- Turns a rotary table from a motor pinion, 18:1 in one stage. Heights z are from the machine plate.
- Table: spigot 54.03 mm across from z 10 up to a flat shoulder at z 14; six M2.5 threads in the shoulder on a 61 mm circle.
- Pinion: 10 teeth, module 0.4, 20°, shifted +0.5, on an axis 38 mm away, toothed from z 5.6 to 14.5. Its flanks rise 0.017 mm toward the free end.
- Frame below: floor at z 8.5 out to 30.5 mm radius, then falling to z 5; side wall at 37.3 mm radius.
- Load: 4.5 N m either way, 200 r/min, greased.
- 5,000 a year.

18:1 on ten teeth asks for 180, and a shift of −0.5 brings the centres back to 38 mm. The teeth carry 4.5/0.036 = 125 N. They are small, so I choose 16MnCr5, turned from tube, hobbed and given a thin case.

The face is 8 mm wide, z 6 to 14, which clears the frame's lower floor by 1 mm. The inner floor is higher, so inside 67 mm the ring is only a 4 mm web, 1.5 mm above it. That leaves a rim about 1.8 mm thick under the tooth roots.

The 54 mm bore presses on the spigot by 0.03 mm and centres the teeth; six screws secure it. Their heads sink 1.5 mm into the web, so they stay clear of the frame. A 0.6 mm chamfer leads the spigot in. The teeth are thinned by 0.034 mm, which makes room for the pinion's taper on both flanks.

The part in CadQuery (millimetres):

```python
"""Gear ring."""

from math import acos, cos, degrees, pi, radians, sin, tan
import cadquery as cq

LEAD_IN = 0.3  # chamfer at the mouth of the 67 mm recess; the bore's is twice as wide
CLEAR = {2: 2.3, 2.5: 2.8, 3: 3.4, 6: 6.6}
PRESSURE_ANGLE = 20
TABLE_FOOT = 10
MODULE = 0.4
GEAR_TEETH = 180
SHIFT = 0.5
PINION_TAPER = 0.017  # each flank rises so much toward the free end, which bends away under load
GEAR_THINNING = 2 * PINION_TAPER  # the gear makes room for the taper; the free end meshes without backlash, and springs over the gear's run-out
GEAR_FOOT, GEAR_TOP, GEAR_BORE, GEAR_RIM = 6, 14, 54, 67
GEAR_SCREW_R = 30.5
GEAR_SCREWS = 6
GEAR_SCREW_SEAT = 11.5
GEAR_SCREW_HEAD = 5


def polar(r, angle):
    return cq.Vector(r * cos(radians(angle)), r * sin(radians(angle)), 0)


def gear_outline(module, teeth, shift=0, backlash=0):
    """Closed outline of an involute gear whose root lies outside the base circle, with a gap on +x."""
    alpha, pitch_r = radians(PRESSURE_ANGLE), module * teeth / 2
    base, root, tip = pitch_r * cos(alpha), pitch_r + module * (shift - 1.25), pitch_r + module * (shift + 1)
    middle = (root + tip) / 2

    def flank(r, side, turn):
        roll = acos(min(base / r, 1))
        half_tooth = (pi / 2 + 2 * shift * tan(alpha) - backlash / module) / teeth + tan(alpha) - alpha - tan(roll) + roll
        return polar(r, turn + side * degrees(pi / teeth - half_tooth))

    edges = []
    for k in range(teeth):
        turn, following = 360 * k / teeth, 360 * (k + 1) / teeth
        edges += [
            cq.Edge.makeThreePointArc(flank(tip, -1, turn), flank(middle, -1, turn), flank(root, -1, turn)),
            cq.Edge.makeLine(flank(root, -1, turn), flank(root, 1, turn)),
            cq.Edge.makeThreePointArc(flank(root, 1, turn), flank(middle, 1, turn), flank(tip, 1, turn)),
            cq.Edge.makeThreePointArc(flank(tip, 1, turn), polar(tip, (turn + following) / 2), flank(tip, -1, following)),
        ]
    return cq.Wire.assembleEdges(edges)


gear = (
    cq.Workplane("XY")
    .add(gear_outline(MODULE, GEAR_TEETH, -SHIFT, GEAR_THINNING))
    .toPending()
    .extrude(GEAR_TOP - GEAR_FOOT)
    .translate((0, 0, GEAR_FOOT))
)

# recess and bore, each with a lead-in at its mouth
opening = (
    cq.Workplane("XZ")
    .polyline([
        (0, GEAR_FOOT),
        (GEAR_RIM / 2 + LEAD_IN, GEAR_FOOT),
        (GEAR_RIM / 2, GEAR_FOOT + LEAD_IN),
        (GEAR_RIM / 2, TABLE_FOOT),
        (GEAR_BORE / 2, TABLE_FOOT),
        (GEAR_BORE / 2, GEAR_TOP - 2 * LEAD_IN),
        (GEAR_BORE / 2 + 2 * LEAD_IN, GEAR_TOP),
        (0, GEAR_TOP),
    ])
    .close()
    .revolve(360, (0, 0, 0), (0, 1, 0))
)

# screw holes, with the heads sunk in from below
from_below = cq.Workplane(cq.Plane(origin=(0, 0, TABLE_FOOT), xDir=(1, 0, 0), normal=(0, 0, -1)))

result = (
    gear.cut(opening)
    .copyWorkplane(from_below)
    .polarArray(GEAR_SCREW_R, 0, 360, GEAR_SCREWS)
    .cboreHole(CLEAR[2.5], GEAR_SCREW_HEAD, GEAR_SCREW_SEAT - TABLE_FOOT)
)
```
